A jack screw rises and sinks in the top of a support pole's post, and something must guide it there. Please design that piece.

The post's bore is 34 mm. The screw's lower end is a seat of 27.05 mm js7, 44 mm long from the tip. A 45° shoulder then leads up to its 30 mm thread, which must never touch the post. A 12 mm drain runs through the screw and has to stay open.

The screw travels 170 mm. At the top of its travel this piece must stop it, against the underside of a washer with a 31 mm bore that lies on the post's rim. Below the screw's tip, the post is empty for over 800 mm.

When the user pulls on the pole, up to 335 N m of bending passes from screw to post through this piece, and it must stay tight on the screw. The yearly number is 20,000.

A long sleeve keeps the side forces low. At 220 mm, 335 N m becomes a pair of forces of about 1.5 kN at its ends. The 33.5 mm outside leaves 0.5 mm of play in the post and, when centred, keeps the thread 2 mm clear of the bore.

The top 46 mm is bored to 27 mm JS7. On the screw's seat this is 0.03 to 0.07 mm tight, so a press fit holds it with no pin or weld; an endurance test must show that bending doesn't loosen it. A 1 mm countersink seats on the screw's shoulder, which fixes the height. Below that the bore is 26 mm, so the drain stays open.

The rim is wider than the washer's 31 mm bore by 1.25 mm all round; that ring is the stop. The lower edge is chamfered to enter the post.

It is sawn from S355 tube, turned from each end and zinc plated with the seat plugged, because plating would change the fit.

The model, in CadQuery:

```python
"""Stem guide. Its upper rim, which stops the jack against the washer, lies on z = 0."""

import cadquery as cq

GUIDE_D, GUIDE_BORE, GUIDE_L = 33.5, 26, 220  # bears in the post and keeps the screw's thread clear of it
SEAT_D = 27
SEAT_L = 45
LEAD_IN = 1  # chamfer on the lower edge, countersink in the rim, and room below the screw's tip

guide = (
    cq.Workplane("XY")
    .circle(GUIDE_D / 2)
    .extrude(-GUIDE_L)
    .faces("<Z")
    .edges()
    .chamfer(LEAD_IN)
    .faces(">Z")
    .workplane()
    .hole(GUIDE_BORE)
    .faces(">Z")
    .workplane()
    .cskHole(SEAT_D, SEAT_D + 2 * LEAD_IN, 90, depth=SEAT_L + LEAD_IN)
)

result = guide
```
